This is the stationary grip of locking oil filter pliers; we need 50,000 a year. Datum: the moving jaw's pivot, x rearward, y towards the grip's back.

- The moving jaw, 6.6 mm thick, turns at the datum on a 6 mm rivet with a 5 mm tail in one side.
- The fixed jaw's tang is 6.8 mm thick, with 5 mm rivets at (−10.5, 13.4) and (14, 7.5). Its back is rounded to 3.3 mm radius about a line from (−16, 18.4) to (15, 13).
- A 10.8 mm tube lies on y = 2.5 from x = 57 to 121 and must be held firmly. A strut leaves it downwards.
- A spring hooks on at (49, 9.3) and pulls forward with up to 19 N.
- When locked, the other grip rises to y = −9.8 at x = 16 and −6.6 at x = 45.

Loads: 5 kN at the datum and at the front rivet, 4 kN rearward from the tube. Expect oil and damp.

Two jaws, a tube and a strut all have to lie in one plane inside this grip, so it is a channel, open below. I press it from 2 mm 16MnCr5, which forms soft and is case-hardened and plated afterwards.

The cheeks stand 7 mm apart. That leaves 0.2 mm for the tang and 0.4 mm for the moving jaw. Behind them the channel widens to 11 mm inside, 0.1 mm clear of the tube round its upper half. That is wide for copper brazing, which does best at 0.05 mm or less, so it needs a trial. The joint runs from x = 70 to 112.5: 4,000 / (π × 5.4 × 42) = 5.6 MPa.

The pivot hole is 6.2 mm in one cheek and 5.2 mm in the other, to suit the stepped rivet. For the spring, an 8 x 3 mm tab is lanced from the back and bent in by 50 degrees, which saves a piece but leaves a window in a loaded wall. The lower edge clears the other grip by about 3.7 mm at the closest point. The rear end tapers over its last 5.5 mm.

CAD program (CadQuery, mm):

```python
"""Fixed handle."""

import cadquery as cq

A = (0, 0)
AXIS = 2.5  # y of the tube
TANG_RIVETS = [(-10.5, 13.4), (14, 7.5)]
GAP, SHEET = 7, 2  # room between the cheeks, and the wall's thickness
CHEEK_R, GRIP_R = GAP / 2 + SHEET, 7.5  # half widths
PLAY = 0.2
TANG_WIRE = 5
PIVOT_WIRE, PIVOT_TAIL = 6, 5
TANG_HOLE = TANG_WIRE + PLAY
SEAT = (PIVOT_TAIL + PLAY, PIVOT_WIRE + PLAY)  # far wall, near wall
SHOULDER, HANDLE_END, END_R = 107, 112.5, 5.9
CHEEK_ROWS = [(-22, 24.9, CHEEK_R), (19, 17.8, CHEEK_R)]
SHANK_ROWS = [CHEEK_ROWS[-1], (30, 15.7, 6.2), (45, 12.8, 7.2), (57, 11, GRIP_R), (70, AXIS + GRIP_R, GRIP_R)]
REAR_ROWS = [SHANK_ROWS[-1], (HANDLE_END, AXIS + GRIP_R, GRIP_R)]
TAPER_ROWS = [(SHOULDER, AXIS + GRIP_R, GRIP_R), (HANDLE_END, AXIS + END_R, END_R)]
CHEEK_OUTLINE = [(-19.5, 30, 0), (-19.5, 4, 30), (-12, -10.8, 11), (42, -1.8, 120), (64, -3, 100), (SHOULDER, -3, 6),
                 (HANDLE_END, 0, 0), (HANDLE_END, 30, 0)]
TAB_ROOT, TAB_LENGTH, TAB_WIDTH, TAB_ANGLE = (44, 13), 8, 3, 50  # lanced spring tab


def outline(corners):
    points = [(x, y) for x, y, _ in corners]
    sketch = cq.Sketch().polygon([*points, points[0]])
    for x, y, radius in corners:
        if radius:
            sketch = sketch.reset().vertices(cq.selectors.NearestToPointSelector((x, y, 0))).fillet(radius)
    return sketch.reset()


def trough(rows, rim, wall=0):
    """The body inside a round-bottomed channel that opens toward y = rim, less a wall."""
    side = 1 if rim > rows[0][1] else -1
    sections = []
    for x, crown, radius in rows:
        y, r = crown + side * radius, radius - wall
        section = (
            cq.Workplane("YZ", origin=(x, 0, 0))
            .moveTo(y, r)
            .threePointArc((y - side * r, 0), (y, -r))
            .lineTo(rim, -r)
            .lineTo(rim, r)
            .close()
        )
        sections.append(section.val())
    return cq.Workplane(obj=cq.Solid.makeLoft(sections))


def channel(runs, rim, wall):
    part = cq.Workplane()
    for rows in runs:
        run = trough(rows, rim).cut(trough(rows, 1.1 * rim, wall))
        part = part.union(run) if part.objects else run
    return part


def shoulder():
    """What the taper takes off the channel's end."""
    return (
        cq.Workplane(origin=(SHOULDER, 0, 0))
        .box(HANDLE_END - SHOULDER, 24, 24, centered=(False, True, True))
        .cut(trough(TAPER_ROWS, -20))
    )


part = channel([CHEEK_ROWS, SHANK_ROWS, REAR_ROWS], -20, SHEET)
part = part.intersect(cq.Workplane().placeSketch(outline(CHEEK_OUTLINE)).extrude(10, both=True))
part = part.cut(shoulder())

# rivet holes; the pivot's is wider in the near wall
part = (
    part.cut(cq.Workplane().pushPoints(TANG_RIVETS).circle(TANG_HOLE / 2).extrude(20, both=True))
    .cut(cq.Workplane().pushPoints([A]).circle(SEAT[0] / 2).extrude(20, both=True))
    .cut(cq.Workplane().pushPoints([A]).circle(SEAT[1] / 2).extrude(20))
)

# spring tab, bent inward from its window
window = cq.Workplane(origin=(*TAB_ROOT, 0)).box(TAB_LENGTH, 8, TAB_WIDTH, centered=(False, True, True))
tab = (
    cq.Workplane()
    .box(TAB_LENGTH, SHEET, TAB_WIDTH, centered=(False, False, True))
    .translate((0, -SHEET, 0))
    .rotate((0, 0, 0), (0, 0, 1), -TAB_ANGLE)
    .translate((*TAB_ROOT, 0))
)
result = part.cut(window).union(tab)
```
